An obstacle camera looks forward and down from the signal post of a driverless forklift. It needs an arm.

- The post is a square aluminium tube, 40 wide with 3 mm walls. Its front face and centreline are the datum.
- The camera weighs 0.33 kg. Its middle lies 77 in front of the post and 39 above its foot.
- The foot has a flat tab, 4 thick and 22 wide, that hangs against a side face 4 mm off the centreline. Its two 5.5 holes are 27 in front of the post, 14 and 36 below the foot.
- The camera's lead needs a tie point nearby.
- The picture must stay steady as the truck crosses floor joints.
- Quantity: 100 a year.

The tab wants a flat side face and the camera pulls the arm downward, so I set a plate on edge, like a gusset. Stood this way it is stiff in the direction in which the camera would nod. The weight itself is slight: 3.2 N × 77 mm = 0.25 N m.

The plate is 5052-H32 aluminium, which welds to the tube. It is 8 thick: half of that puts the side face 4 off the centreline, and M5 threads get 8 mm of length, so the camera needs no nuts.

It meets the post along 93 mm, a long weld against nodding and gentle on a 3 mm wall. From there the lower edge slopes up to the front, which ends 41 out, 14 past the screws. The top is level with the camera's foot.

A 6 mm hole near the post takes a cable tie. Laser cutting gives the outline, and the holes are drilled and tapped.

The part in CadQuery (millimetres):

```python
"""Camera bracket.

The origin is the truck's, on the floor: the post's front face is at x = 863, its centreline at y = 0, and the camera's foot at z = 1548.
"""

import cadquery as cq

POST_X = 842
UPPER_POST = (40, 3)
POST_PLATE = 8
UPPER_POST_X = POST_X + 1  # the middle of the 40 mm post
CAMERA_FOOT = (890, 1548)
CAMERA_SCREWS = (14, 36)

x, (foot, top) = UPPER_POST_X + UPPER_POST[0] / 2, CAMERA_FOOT

result = (
    cq.Workplane("XZ")
    .polyline([(x, 1455), (foot + 12, 1500), (foot + 14, top), (x, top)])
    .close()
    .extrude(POST_PLATE / 2, both=True)
    .edges(cq.selectors.NearestToPointSelector((foot + 12, 0, 1500)))
    .fillet(10)
    .edges(cq.selectors.NearestToPointSelector((foot + 14, 0, top)))
    .fillet(2)
    .copyWorkplane(cq.Workplane("XZ", origin=(0, -POST_PLATE / 2, 0)))
    .pushPoints([(foot, top - drop) for drop in CAMERA_SCREWS])
    .hole(5)
    .copyWorkplane(cq.Workplane("XZ", origin=(0, -POST_PLATE / 2, 0)))
    .pushPoints([(x + 9, 1480)])
    .hole(6)  # for a cable tie
)
```
